- Purpose: seats a pneumatic valve and its cover on a robot's forearm.
- Forearm: smooth tube, 60 mm in diameter, with no threads. Its axis lies along X.
- Datum: the flat face under the valve, on the valve's centre. X runs toward the coil, Z away from the arm.
- Valve: 60 x 27 mm base, coil reaching to X 68.
- Cover: rim 142 x 33 mm, from X -38 to 104, resting on the same face.
- Screws: three M3 from above, reaching Z -5, at (8, -9), (-8, -9) and (94, -11).
- The datum face may lie up to 10 mm off the tube's crown.
- Load: 230 g for the whole unit, moving with the arm, plus light hose pull.
- Must come off without marking the arm.
- 500 a year, with no money for a mould.

With no threads in the forearm, a strap has to hold the unit, and the saddle must give it a path that doesn't pass over the valve. A slot 25.6 mm wide and 2.1 mm high runs across the saddle at X 30, between the valve's screws and the end screw. The strap goes through it and round the tube, and pulls the 3 mm of nylon below it onto the arm.

The underside is hollowed to a 30 mm radius, so it sits along the tube and can't rock. That leaves 7 mm at the crown. Off the centre line the section is thicker, 8.4 mm at the valve's screws, which gives room for heat-set M3 inserts in holes 7 mm deep.

The outline follows the cover's rim. PA12 powder printing makes the hollow and the closed slot in one go, without supports or tooling.

The model, in FreeCAD:

```python
"""Valve saddle."""

import FreeCAD as App
import Part
from FreeCAD import Vector

M3 = 3
INSERT_WALL = 0.5
VALVE_HOLE_PITCH = 16
VALVE_HOLE_Y = -9
SHROUD_ENDS = (-38, 104)
SHROUD_W = 33
SHROUD_R = 5
ARM_D, SADDLE_T, SADDLE_DEPTH, SADDLE_INSERT_HOLE = 60, 7, 10.5, 7
STRAP_X, STRAP_W, STRAP_T, STRAP_Z, STRAP_PLAY = 30, 25, 1.5, -4, 0.3
END_SCREW_AT = (94, -11)


def valve_screws(z):
    return [Vector(side * VALVE_HOLE_PITCH / 2, VALVE_HOLE_Y, z) for side in (1, -1)]


def shroud_screws(z):
    return [*valve_screws(z), Vector(*END_SCREW_AT, z)]


start, end = SHROUD_ENDS
saddle = Part.makeBox(end - start, SHROUD_W, SADDLE_DEPTH, Vector(start, -SHROUD_W / 2, -SADDLE_DEPTH))
corners = [e for e in saddle.Edges if e.BoundBox.ZLength > SADDLE_DEPTH / 2]
saddle = saddle.makeFillet(SHROUD_R, corners)

arm = Part.makeCylinder(ARM_D / 2, 2 * (end - start))
arm.Placement = App.Placement(
    Vector(start - end, 0, -SADDLE_T - ARM_D / 2),
    App.Rotation(Vector(0, 1, 0), 90),
)

strap_w = STRAP_W + 2 * STRAP_PLAY
strap = Part.makeBox(
    strap_w, SHROUD_W, STRAP_T + 2 * STRAP_PLAY,
    Vector(STRAP_X - strap_w / 2, -SHROUD_W / 2, STRAP_Z),
)

saddle = saddle.cut(arm).cut(strap)
for p in shroud_screws(-SADDLE_INSERT_HOLE):
    saddle = saddle.cut(Part.makeCylinder(M3 / 2 + INSERT_WALL, SADDLE_INSERT_HOLE, p))

result = saddle.removeSplitter()
Part.show(result)
```
